A forklift's status light shines green through slots in the side of its sheet-metal head. This part sits between the sheet and the LEDs. Datum: the middle screw, seen from outside; x toward the forks, z up.

- Three M5 screws, 36.5 mm apart in a row, hold the sheet, this part, 8 mm spacers and the LED board.
- LED board: 104 × 54 mm, centred at (0, 18).
- Three slots, 28 × 15 mm with 3 mm corners, stand 68° to the horizontal, centred at x = −28.5, 8 and 44.5, z = 25.
- Inside, the sheet is flat and free from x = −54 to 70 and from z = −30 to 48.
- It should colour the light and keep fingers off the LEDs.
- Two per truck, 600 a year, indoors.

Green acrylic sheet colours the light and needs no tool, so I laser-cut the lens from 5 mm stock. It stays flat, and the three screws that hold the board hold it too, through 5.5 mm holes.

I give it the board's height but 8 mm more length at the fork end, 112 × 54 mm with 3 mm corners, so the two stack flush at the other three edges. The holes lie 18 mm below its centre line. That puts the screws under the slots and leaves the plate clear behind them, from 9 mm below the screws to 45 above; the slots end at about 40.

The board's own length would be too short for the lens. The slots sit 8 mm off the screws, so the last one reaches x = 56 while the board ends at 52. A lens that ended there too would leave a sliver up to 4 mm wide open. It is too narrow for a finger, but dust could enter, and light from the LEDs would get out there without passing the green. So the lens runs on to x = 60, 4 mm past the slot. The sheet is free there, and the same plate, turned over, fits the truck's other side.

CAD program (OpenSCAD, mm):

```openscad
// Light lens, drawn lying flat: the origin is the LED board's centre, 18 mm above the middle screw; x runs toward the forks, and y is the brief's z.

$fn = 96;

SLOT_PITCH = 36.5;
LENS = [112, 54, 5];
LENS_AHEAD = 4;  // from the board's centre to the lens's, so that the fork end covers the last slot
LIGHT_BOARD_UP = 18;
CLEAR_5 = 5.5;
CORNER_R = 3;

module light_plate(thick, hole) {
    linear_extrude(thick)
        difference() {
            translate([LENS_AHEAD, 0])
                offset(r = CORNER_R)
                    square([LENS[0] - 2 * CORNER_R, LENS[1] - 2 * CORNER_R], center = true);
            for (k = [-1:1])
                translate([k * SLOT_PITCH, -LIGHT_BOARD_UP])
                    circle(d = hole);
        }
}

light_plate(LENS[2], CLEAR_5);
```
